- Two of these sit in one straight bore, one at each end of a sliding steel block, and catch a robot turret that overruns.
- Bore: 46 mm diameter. From the block's flat end to the bore's closed end is 85 mm.
- One buffer at a time takes 283 J. The block may move 28 mm, and the force must stay near 20 kN.
- The block must not rattle when at rest.
- Some reducer grease reaches the bore.
- 800 a year, two for each robot.

283 J in 28 mm is 10 kN on average, so a spring that rises evenly peaks at about 20 kN. A solid polyurethane rod of 95 Shore A does this in one piece; the force curve is to be tested.

The rod is 36 mm across. Squeezed from 85 to 57 mm it keeps its volume and swells to about 44 mm on average, which just fits the 46 mm bore. A rod that filled the bore could not swell, and would act almost like a solid block.

A slim rod could lean, so three evenly spaced lugs at mid-length guide it, each 8 mm wide and 5 mm long. They lie on a circle of 45.4 mm, with 0.3 mm of play all round. The length is 85.4 mm, 0.4 mm more than the space, so the block is lightly held. It is turned from rod with a full collar, of which milling leaves the lugs; 800 a year don't pay for a mould.

A full collar would fail once grease fills the bore. It would swell against the wall in the first few millimetres and shut in what lies between it and the closed end. That room holds 26 cm³, and a full stroke must drive out about 23 of them; grease that can't leave would stop the block almost solid, far above 20 kN. So between the lugs the collar is milled away down to the 36 mm rod. Narrow notches won't do, as the swelling collar would close them. The lugs hold only 0.6 cm³ in all, and even squashed flat at full stroke they cover less than half the way round. The grease can then escape between them toward the block, which has a flat along its top to let it by. Both ends of the rod are greased when it is fitted, so that they spread as its middle does. If they stuck to the steel, the middle would bulge to the wall late in the stroke and shut the grease in again. The force curve is to be tested with the bore full of grease too.

The model, in CadQuery:

```python
"""Turret buffer."""

import cadquery as cq

LEAD_IN = 0.5
SLIDE_BORE = 46
# Round pieces: start, diameter, end
S_BUFFER = (0, 36, 85.4)
# Of this collar only the lugs are left: they guide the buffer in the bore, and grease gets by between them
BUFFER_COLLAR, LUGS, LUG_WIDTH = (40, SLIDE_BORE - 0.6, 45), 3, 8


def turned(start, diameter, end):
    """A round piece about z with a lead-in on both ends; its seam lies toward -y."""
    return (
        cq.Workplane(cq.Plane(origin=(0, 0, start), xDir=(0, -1, 0), normal=(0, 0, 1)))
        .circle(diameter / 2)
        .extrude(end - start)
        .edges("%CIRCLE")
        .chamfer(LEAD_IN)
    )


# This bar starts inside the rod
bar = (
    cq.Workplane("XY")
    .box(SLIDE_BORE, LUG_WIDTH, 80, centered=(False, True, False))
    .translate((10, 0, 0))
)
lug = turned(*BUFFER_COLLAR).intersect(bar)

part = turned(*S_BUFFER)
for k in range(LUGS):
    part = part.union(lug.rotate((0, 0, 0), (0, 0, 1), 360 * k / LUGS))

result = part
```
